- Couples a strain wave gear's flexspline to a robot's forearm, and closes its grease room. 200 a year.
- Datum z 0: front face of the slewing bearing's outer ring, 295 mm across, bore 232. The inner ring stands still at z -4.
- Forearm tube: face at z 8, recess 236 mm across and 6 deep, bore 226 beyond. Twelve M8 on a 280 mm circle pass from it into the ring; a 10 mm dowel between two of them clocks it.
- Flexspline: cup 165 mm across, its floor ends at z 5.5; boss 104 mm, face at z 18, twelve M10 threads on 86 mm.
- Motor shaft: 48 mm, ends at z 28; seal 48 x 62 x 8. A fixed 33 mm cable tube passes on to z 38.
- Loads: 2,950 N m of torque; 4,800 N m of bending between tube and ring.
- Grease must be renewable from outside. For this the tube's flange has two radial 10 mm holes at z 21, 90° and 240° counter-clockwise from the dowel, seen from the front.

Three parts must run true to one another here, so the hub is turned, and the seats for ring, flexspline and seal are cut in one chucking.

The flexspline's screws choose the material. To pass 2,950 N m by friction on an 86 mm circle, twelve M10 are tightened to about 45 kN: 12 × 45 × 0.15 × 43 = 3,480 N m. Each head then presses 45,000 / 106 = 425 MPa, which soft aluminium wouldn't stand. 7075-T6 does, at about a third of steel's weight.

The outer flange is only 8 mm thick, as it is clamped flat between tube and ring, and the bending passes straight through. Short spigots, 3 and 5 mm long, centre both. Inside, the hub is dished to z 15 to clear the cup.

The seal sits just in front of the flexspline's face, and the bore narrows to 33.5 mm round the cable tube. Two M8 grease ports enter from the rim, with drilled ducts into the grease room.

The part in build123d (millimetres):

```python
"""Roll hub. z runs forward from the robot's elbow axis: z 362 here is the brief's z 0."""

import math
from functools import cache
from typing import NamedTuple
from build123d import *

PLAY = 0.02
PITCH = {3: 0.5, 4: 0.7, 5: 0.8, 6: 1, 8: 1.25, 10: 1.5, 12: 1.75, 16: 2, 20: 2.5}
TAP_DRILL = {3: 2.5, 4: 3.3, 5: 4.2, 6: 5, 8: 6.8, 10: 8.5, 12: 10.2, 16: 14, 20: 17.5}
CLEAR = {3: 3.4, 4: 4.5, 5: 5.5, 6: 6.6, 8: 9, 10: 11, 12: 13.5, 16: 17.5, 20: 22}
DOWEL = 10
X, Y, Z = Vector(1, 0, 0), Vector(0, 1, 0), Vector(0, 0, 1)
CUT = Mode.SUBTRACT


class Holes(NamedTuple):
    """A set of like holes. Each place lies on the face, with its z pointing out of the metal."""
    places: list
    d: float
    depth: float
    tapped: bool = False
    blind: bool = False
    fine: float = 0  # the pitch of a fine thread


def facing(way, x=0, y=0, z=0):
    """The plane through a point that looks along a main axis."""
    return Plane((x, y, z), x_dir=Y if abs(way.X) else X, z_dir=way)


def spots(plane, points):
    return [plane.location * Pos(*point) for point in points]


def polar(radius, angle):
    return radius * math.cos(math.radians(angle)), radius * math.sin(math.radians(angle))


def ring(plane, radius, count, start=0):
    return spots(plane, [polar(radius, start + 360 * k / count) for k in range(count)])


def clearance(places, size, depth):
    return Holes(places, CLEAR[size], depth)


def tapped(places, size, depth, blind=True):
    return Holes(places, size, depth, True, blind)


def radial(radius, angle, z):
    """The plane that looks out from the z axis."""
    return Plane((*polar(radius, angle), z), x_dir=Z, z_dir=(*polar(1, angle), 0))


def sunk(places, depth):
    return [place * Pos(0, 0, -depth) for place in places]


ROLL_NOSE_R = 24
ROLL_MOTOR_X = 281
ADAPTER_T = 16
SPLINE_X = ROLL_MOTOR_X + ADAPTER_T
SPLINE_W = 30
SLEW_X = SPLINE_X + SPLINE_W
SLEW_W = 35
SLEW_GAP_R = 116
SLEW_R = 147.5
CUP_END = 380
CUP_BOSS_R = 52
ROLL_HUB_END = 398
ROLL_SEAL_R = 31
GUIDE_R = 16.5
CUP_SPOTS = ring(Plane.XY, 43, 12)
TUBE_START = 370
RIM_BOLT_R = 140
RIM_PILOT_R = 118
RIM_PILOT_L = 6
RIM_SPOTS = ring(Plane.XY, RIM_BOLT_R, 12)
ROLL_PORT_X, ROLL_PORT_ANGLES = 383, (105, 255)  # grease in and out of the strain wave gear, reached through the holes in the tube's flange


def corners(points):
    """The edges of a closed outline. A third number rounds that corner, or chamfers it if negative."""
    ends = []
    for k, point in enumerate(points):
        here = Vector(*point[:2])
        back, on = ((Vector(*points[(k + step) % len(points)][:2]) - here).normalized() for step in (-1, 1))
        size, half = point[2] if len(point) > 2 else 0, math.radians(back.get_angle(on)) / 2
        leg = size / math.tan(half) if size > 0 else -size
        middle = here + (back + on).normalized() * (size / math.sin(half) - size) if size > 0 else None
        ends.append((here + back * leg, middle, here + on * leg))
    edges = []
    for (first, middle, last), following in zip(ends, ends[1:] + ends[:1]):
        if middle is not None:
            edges.append(Edge.make_three_point_arc(first, middle, last))
        elif first != last:
            edges.append(Edge.make_line(first, last))
        if (following[0] - last).length > 1e-6:
            edges.append(Edge.make_line(last, following[0]))
    return edges


def outline(points, plane=Plane.XY):
    face = Face(Wire(corners(points)))
    return plane * (face if face.normal_at().Z > 0 else -face)


def spun(points, plane=Plane.XY):
    """Section and axis for a revolve: (radius, height) points about the plane's normal."""
    return outline(points, Plane(plane.origin, x_dir=plane.x_dir, z_dir=-plane.y_dir)), Axis(plane.origin, plane.z_dir)


@cache
def drill_room(d, depth, is_tapped, blind):
    core, deep = (TAP_DRILL[d] / 2, depth + 3 * PITCH[d]) if is_tapped and blind else (d / 2, depth)
    floor = [(core, -depth)] * (core < d / 2) + [(core, -deep)] * (deep > depth) + [(0, -deep - 0.6 * core * blind)]
    with BuildPart() as room:
        revolve(*spun([(0, 0), (d / 2, 0), (d / 2, -depth), *floor]))
    return room.part


def drill(*sets):
    """Cuts sets of holes in the piece that is being built."""
    for holes in sets:
        room = drill_room(holes.d, holes.depth, holes.tapped, holes.blind)
        with Locations(*holes.places):
            add(room, mode=CUT)


EASE = -0.5
SLEW_END = SLEW_X + SLEW_W
HUB_ROOM_R = 87
HUB_DISH = CUP_END - 3
HUB_WEB_R = 108
HUB_WEB = 392
ROLL_SEAL_END = CUP_END + 8
ROLL_HUB = [(HUB_ROOM_R, SLEW_END - 3, EASE), (SLEW_GAP_R - PLAY, SLEW_END - 3, EASE), (SLEW_GAP_R - PLAY, SLEW_END), (SLEW_R, SLEW_END, EASE), (SLEW_R, TUBE_START, EASE), (RIM_PILOT_R - PLAY, TUBE_START),
            (RIM_PILOT_R - PLAY, TUBE_START + RIM_PILOT_L - 1, -1), (HUB_WEB_R, TUBE_START + RIM_PILOT_L - 1), (HUB_WEB_R, HUB_WEB, EASE), (CUP_BOSS_R + 2, HUB_WEB), (CUP_BOSS_R + 2, ROLL_HUB_END, EASE),
            (GUIDE_R + 0.25, ROLL_HUB_END, EASE), (GUIDE_R + 0.25, HUB_WEB, -1), (ROLL_NOSE_R + 1.5, HUB_WEB), (ROLL_NOSE_R + 1.5, ROLL_SEAL_END), (ROLL_SEAL_R, ROLL_SEAL_END), (ROLL_SEAL_R, CUP_END, EASE),
            (CUP_BOSS_R, CUP_END), (CUP_BOSS_R, HUB_DISH, EASE), (HUB_ROOM_R, HUB_DISH)]
CUP_SCREWS, HUB_RIM_SCREWS = clearance(sunk(CUP_SPOTS, -ROLL_HUB_END), 10, ROLL_HUB_END - CUP_END), clearance(sunk(RIM_SPOTS, -TUBE_START), 8, TUBE_START - SLEW_END)
ROLL_HUB_DOWEL = Holes(ring(facing(Z, z=TUBE_START), RIM_BOLT_R, 1, 15), DOWEL - 0.02, HUB_RIM_SCREWS.depth)
ROLL_PORTS = tapped([radial(HUB_WEB_R, angle, ROLL_PORT_X).location for angle in ROLL_PORT_ANGLES], 8, 10)
ROLL_DUCTS = [Holes(ROLL_PORTS.places, 6, 28, blind=True), Holes(spots(facing(-Z, z=HUB_DISH), [polar(82, -angle) for angle in ROLL_PORT_ANGLES]), 6, 8, blind=True)]

with BuildPart() as hub:
    revolve(*spun(ROLL_HUB))
    drill(CUP_SCREWS, HUB_RIM_SCREWS, ROLL_HUB_DOWEL, ROLL_PORTS, *ROLL_DUCTS)

result = hub.part
```
